Where a small boat's thruster pod touches the ground, two upright plates need tying together at their lower ends.

- The plates are 3 mm thick, with inner faces 44 mm apart. Each has a 5.5 mm hole, 9 mm above the ground, for the part between them.
- Running aground pushes on the middle of the part with 200 N, fore or aft.
- The propeller's stream passes overhead and begins 27 mm above the ground. The part must stay below it and off the ground.
- It lives in silty fresh or salt water, held by stainless fasteners.

Eighty a year are needed.

A round bar is enough here. At 10 mm diameter it ends 4 mm above the ground and 13 mm below the propeller's stream, and it has no corners to catch weed.

The load is small for it: 200 N × 44 mm / 4 = 2.2 N m, over 98 mm³, is 22 MPa.

The length is the plates' distance, 44 mm, so the faced ends set the gap and keep the plates parallel. Each end has an M5 thread 12 mm deep. The two blind threads leave solid metal in the middle, where the bending is greatest.

Bright 6061 bar already has the right diameter, so the lathe only faces, chamfers and taps it. Clear anodising covers the threads too, but the stainless screws can scratch it as they are driven. They are therefore set with thread locker, which seals the threads against the water.

The part in build123d (millimetres):

```python
"""Foot bar. Its axis is Z and its middle the origin; on the boat it lies level between the plates, with its axis 9 mm above the ground."""

from build123d import *

SIDES = (1, -1)  # the bar's two ends
PITCH = {3: 0.5, 4: 0.7, 5: 0.8, 6: 1}
EDGE = 0.5  # chamfer on machined pieces
POD_W = 44  # between the plates
FOOT_BAR_D = 10
LUG_THREAD = 12


def along(at, way, x=None):
    """A place whose Z points that way."""
    return Plane(origin=at, x_dir=x, z_dir=way).location


def blind_thread(d, depth):
    """The room of a blind tapped hole under Z = 0, with its drilled run-out."""
    core, run_out = (d - PITCH[d]) / 2, depth + 3 * PITCH[d]
    return round_piece((0, 0), (d / 2, 0), (d / 2, -depth), (core, -depth), (core, -run_out), (0, -run_out - 0.6 * core))


def round_piece(*profile):
    """A turned shape from its (radius, height) corners."""
    with BuildPart() as piece:
        with BuildSketch(Plane.XZ):
            Polygon(*profile, align=None)
        revolve(axis=Axis.Z)
    return piece.part


with BuildPart() as bar:
    Cylinder(FOOT_BAR_D / 2, POD_W)
    chamfer(bar.edges().filter_by(GeomType.CIRCLE), EDGE)
    with Locations(*[along((0, 0, s * POD_W / 2), (0, 0, s)) for s in SIDES]):
        add(blind_thread(5, LUG_THREAD), mode=Mode.SUBTRACT)

result = bar.part
```
